Six times a year we need the rear closure of a robot's waist motor, which also carries the rotor's rear bearing, the brake, the encoder and, in one joint of three, the second side of a fork. From the motor body's end face outwards, the neighbours are: the body itself, 71 mm inside and 82 outside, with three M2.5 threads on 75.6 mm; a 62 mm brake ending 1 mm inside, with three M2.5 threads on 54 mm; a 15 x 21 x 4 bearing from -1 to 3 mm; a 16 mm ring magnet turning up to 8 mm; a 26 mm encoder board at 8.5 mm with two M2 screws on 20.8 mm; a 27.4 mm cover over the board, glued in from 17.1 to 18.6 mm; and a fork bearing of 30 mm bore from 14.6 to 18.6 mm, which brings up to 450 N sideways. The fork's cheek turns past at 14.6 mm, leaving a 34 mm opening, and the encoder's lead must get out sideways with its plug on.

Two bearings and a brake have to share one axis, so I turn the cap from 6061 bar and mill only the wire way.

A 4 mm lip fits the motor body's bore with 0.04 mm play and sets the rear bearing in line with the front one. Its inside, 62.2 mm, centres the brake. The plate is 5.2 mm thick, and 4.2 mm where it lies on the motor body, enough to sink all six M2.5 heads below the surface.

From it rises a hub with a 26.6 mm well for the encoder board, and a 27.8 mm recess at its mouth for the cover. Its end is a 30 mm press seat for the fork bearing, against a 32.4 mm shoulder. With 450 N acting 12.4 mm above the plate, the hub sees under 5 MPa, even where it is slotted.

That slot is 5 mm wide and open at the top, and runs into a 2.6 mm deep channel across the plate. The lead is laid in from above, so its plug never has to pass a hole.

The model, in FreeCAD:

```python
"""Motor cap 25. z points outwards from the joint's output face; the motor body's end face lies at z = 95.4."""

import math
import FreeCAD as App
import Part
from FreeCAD import Vector

CHEEK_X = 55
PITCH = {2: 0.4}
CLEAR = {2.5: 2.9}
SINK_D = {2.5: 5}
ENCODER_D = 26
ENCODER_PITCH = 20.8
MAGNET_D = 16
BALL_OD = 21
BALL_W = 4
IDLER_BORE = 30
IDLER_W = 4
SEAL_W = 3
PRESS = 0.012
PLAY = 0.02
CAP_LIP = 3
CAP_T = 5.2
COVER_T = 1.5
CHANNEL_DEEP = 2.6
CHANNEL_X = (-2.5, 10)


class G25:
    """A joint's catalogue sizes, and the heights that follow from them; z = 0 is the output face."""
    width = 10
    cup = 21.8
    ring = 14
    can = 82
    room = 71
    stack = 18
    coil = 5
    collar = 2.5
    cap_m = 2.5
    brake_d = 62
    brake_l = 14.5
    brake_pcd = 54
    idler = 2 * CHEEK_X

    seat = ring + cup
    top = seat + width
    seal = top + 0.5
    bearing = seal + SEAL_W + 0.6
    stack_z = bearing + BALL_W + collar
    brake_z = stack_z + stack + coil + 0.5
    cap = brake_z + brake_l
    floor = cap + CAP_T
    board = cap + 9.5
    end = idler + IDLER_W


def bolt_circle(d, n, z, start=0):
    return [Vector(d / 2 * math.cos(a), d / 2 * math.sin(a), z) for a in (math.radians(start + 360 * k / n) for k in range(n))]


def bore(shape, places, d, depth):
    return shape.cut([Part.makeCylinder(d / 2, depth, p - Vector(0, 0, depth)) for p in places])


def tap(shape, places, m, depth):
    shape = bore(shape, places, m, depth)
    return bore(shape, places, m - PITCH[m], depth + 1.6 * PITCH[m])


def clear(shape, places, m, thickness, sunk):
    shape = bore(shape, places, CLEAR[m], thickness)
    return bore(shape, places, SINK_D[m], sunk)


def outline(z, *corners):
    """A polygon at height z; a third number rounds that corner, which must be square."""
    bends = []
    for before, c, after in zip(corners[-1:] + corners, corners, corners[1:] + corners[:1]):
        here = Vector(c[0], c[1], z)
        if len(c) > 2:
            a, b = [(Vector(n[0], n[1], z) - here).normalize() * c[2] for n in (before, after)]
            bends.append((here + a, here + (a + b) * (1 - math.sqrt(0.5)), here + b))
        else:
            bends.append((here,))
    edges = []
    for bend, after in zip(bends, bends[1:] + bends[:1]):
        if len(bend) > 1:
            edges.append(Part.Arc(*bend).toShape())
        edges.append(Part.LineSegment(bend[-1], after[0]).toShape())
    return Part.Face(Part.Wire(edges))


def turned(*corners):
    """A profile of radius and height revolved about z; a third number chamfers that corner."""
    points = []
    for before, c, after in zip(corners[-1:] + corners, corners, corners[1:] + corners[:1]):
        here = Vector(c[0], 0, c[1])
        if len(c) > 2:
            points += [here + (Vector(n[0], 0, n[1]) - here).normalize() * c[2] for n in (before, after)]
        else:
            points.append(here)
    face = Part.Face(Part.makePolygon(points + points[:1]))
    return face.revolve(Vector(0, 0, 0), Vector(0, 0, 1), 360)


def cap_screws(g, z):
    return bolt_circle(g.room + 4.6, 3, z, start=90)


def brake_screws(g, z):
    return bolt_circle(g.brake_pcd, 3, z)


g = G25

z, r, seat, pilot, well = g.cap, (IDLER_BORE + PRESS) / 2, (BALL_OD + PLAY) / 2, g.room / 2 - PLAY, ENCODER_D / 2 + 0.3
(left, right), lip, brake = CHANNEL_X, z - CAP_LIP, g.brake_d / 2 + 0.1

cap = turned((seat, z, 0.4), (brake, z), (brake, lip, 0.3), (pilot, lip, 0.3), (pilot, z + 1), (g.can / 2, z + 1), (g.can / 2, g.floor, 0.4), (r + 1.2, g.floor), (r + 1.2, g.idler), (r, g.idler), (r, g.end, 0.3), (well + 0.6, g.end), (well + 0.6, g.end - COVER_T),
             (well, g.end - COVER_T), (well, g.board), (MAGNET_D / 2 + 0.4, g.board), (MAGNET_D / 2 + 0.4, z + BALL_W + 0.6), (9.6, z + BALL_W + 0.6), (9.6, z + BALL_W + 0.1), (seat, z + BALL_W + 0.1))
cap = clear(cap, cap_screws(g, g.floor), g.cap_m, CAP_T - 1, g.cap_m + 0.2)
cap = clear(cap, brake_screws(g, g.floor), g.cap_m, CAP_T, g.cap_m + 0.2)
cap = tap(cap, bolt_circle(ENCODER_PITCH, 2, g.board), 2, 3.7)

# an open channel, in which the encoder's lead is laid with its plug on
channel = outline(g.floor - CHANNEL_DEEP,
                  (left, -g.can), (right, -g.can), (right, -r - 2, 2.4), (-left, -r - 2), (-left, -seat - 1, 2.4), (left, -seat - 1, 2.4))
cap = cap.cut(channel.extrude(Vector(0, 0, g.end - g.floor + CHANNEL_DEEP)))

result = cap.removeSplitter()
Part.show(result)
```
